- Fixed half of a small direct-drive motor that steadies a drone's camera: it carries windings, sensor board and bearings.
- Datum: mounting face, z toward the rotor, mm.
- Mounting: a 10 pilot hole and four M1.6 screws at (±6, ±3.5), which enter by 2 to 2.2.
- Wound stator: bore 10, outside 22, 4 long, from z = 5.
- Sensor board: ring 25.5 x 12, from z = 2.4. A cable bush 3 across reaches it at (0, -9.5).
- Two bearings 5 x 8 x 2.5, at z = 1.3 to 3.8 and 7.3 to 9.8. A 7.4 ring nut below the lower one draws them together.
- Rotor cup: 29 across; its rim starts at z = 1.6 with a 27.6 bore, 27 further up.
- Load: 0.14 kg hanging at up to 5 g; 50 mN m; swings of up to ±50°. Dusty air.
- 800 a year.

Both bearings, the stator and the pilot must share one axis, so this is a turned piece. 6061-T6 is light and ample for 0.14 x 9.81 x 5 = 7 N.

The bearing seats are 7.988 mm, a light press. Between them the bore narrows to 7.2 mm, and its two shoulders take the ring nut's preload. The lower seat runs out through the mounting side, so its bearing goes in from there and the ring nut turns freely behind it.

Outside, the tube is 9.96 mm for bonding the stator, with a shoulder at z = 5 that sets its height. The floor is 2.4 mm thick, which gives the M1.6 screws their thread. At its edge it steps down to a 1.2 mm flange, 29 mm across. The cup's rim reaches over this step with a 0.4 mm gap and keeps coarse dust out. Screw and cable holes are drilled in a jig, and the piece is anodised with both bearing seats plugged: a film of 10 µm would narrow them by up to 10 µm and nearly double their grip of 12 µm.

CAD program (build123d, mm):

```python
"""Gimbal base."""

from build123d import *

BOTH = (-1, 1)
BOND = 0.04
LEAD_IN = 0.3
SEAT_GRIP = 0.012
GM_D = 29
GM_FLOOR = 2.4
GM_BORE = 27
GM_PILOT = 1
GM_STATOR_Z = 5
GM_TUBE_D = 10
GM_TUBE_TOP = 9.8
GM_BEARING = (5, 8, 2.5)
GM_BEARING_Z = 1.3
GM_BASE_PILOT = 10
GM_HOLES = [(i * 6, j * 3.5) for i in BOTH for j in BOTH]
GM_WIRE_R = 9.5
GM_WIRE_HOLE = 3
GM_BASE_OUT = [(GM_BASE_PILOT - 0.45, -GM_PILOT), (GM_BASE_PILOT - 0.05, 0.2 - GM_PILOT), (GM_BASE_PILOT - 0.05, 0), (GM_D - 0.6, 0), (GM_D, LEAD_IN), (GM_D, 1.2),
               (GM_BORE - 0.6, 1.2), (GM_BORE - 0.6, GM_FLOOR), (11.4, GM_FLOOR), (11.4, GM_STATOR_Z), (GM_TUBE_D - BOND, GM_STATOR_Z),
               (GM_TUBE_D - BOND, GM_TUBE_TOP - LEAD_IN), (GM_TUBE_D - BOND - 2 * LEAD_IN, GM_TUBE_TOP)]
GM_SEAT = GM_BEARING[1] - SEAT_GRIP
GM_BASE_IN = [(8.6, -GM_PILOT), (GM_SEAT, LEAD_IN - GM_PILOT), (GM_SEAT, GM_BEARING_Z + 2.5), (7.2, GM_BEARING_Z + 2.5), (7.2, GM_TUBE_TOP - 2.5),
              (GM_SEAT, GM_TUBE_TOP - 2.5), (GM_SEAT, GM_TUBE_TOP - LEAD_IN), (8.6, GM_TUBE_TOP)]


def half_section(outside, inside=None):
    """Half section of a turned piece from its outer and inner (diameter, height) points, both rising."""
    inside = inside or [(0, outside[0][1]), (0, outside[-1][1])]
    with BuildSketch(Plane.XZ) as s:
        Polygon(*[(d / 2, z) for d, z in outside + inside[::-1]], align=None)
    return s.sketch


with BuildPart() as base:
    revolve(half_section(GM_BASE_OUT, GM_BASE_IN), Axis.Z)
    with Locations(GM_HOLES):
        Hole(1.6 / 2)
    with Locations((0, -GM_WIRE_R)):
        Hole(GM_WIRE_HOLE / 2)

result = base.part
```
